Each post of a gantry frame stands in a welded steel socket. This part lies under the socket and ties it to a concrete floor.

Requirements, from the post's axis:
- The socket is 92 mm square outside. In the middle of each side stands a 5 mm gusset that reaches 122 mm from the axis. Socket and gussets are welded on top.
- The floor takes M12 wedge anchors with 24 mm washers, which must be reachable with a spanner beside the gussets.
- When both carriages above brake at once, the post brings a bending moment of 0.85 kN m, in either direction along the frame.
- The post presses down with about 1.5 kN.
- Dry indoor floor, swept daily.
- Four to a gantry, 120 a year.

The gussets take the middles of the sides, so the anchors go to the corners. Four 14 mm holes on a 200 mm square give each M12 anchor 2 mm of play for holes drilled in concrete, and leave 64 mm between each washer and the socket's nearest corner.

With 200 mm between the rows, the moment pulls one pair of anchors with 0.85 / 0.2 = 4.25 kN. The plate bends at the socket's face, 54 mm away: 230 N m on a section 260 wide and 10 thick gives 53 MPa. Mild steel S235 carries that easily.

A 260 mm square holds the gussets' toes with 8 mm left for the weld. The outline is flat, so it is laser-cut with its holes in one pass. The corners are rounded to 6 mm.

The model, in CadQuery:

```python
"""Foot plate."""

import cadquery as cq

CLEAR = {3: 3.4, 4: 4.5, 5: 5.5, 6: 6.6, 8: 9, 12: 14}
FOOT_W, FOOT_T, ANCHOR_GAP = 260, 10, 200


def make_foot_plate():
    return (
        cq.Workplane("XY")
        .box(FOOT_W, FOOT_W, FOOT_T, centered=(True, True, False))
        .edges("|Z")
        .fillet(6)
        .faces(">Z")
        .workplane(origin=(0, 0, FOOT_T))
        .rarray(ANCHOR_GAP, ANCHOR_GAP, 2, 2)
        .hole(CLEAR[12])  # M12 floor anchors
    )


result = make_foot_plate()
```
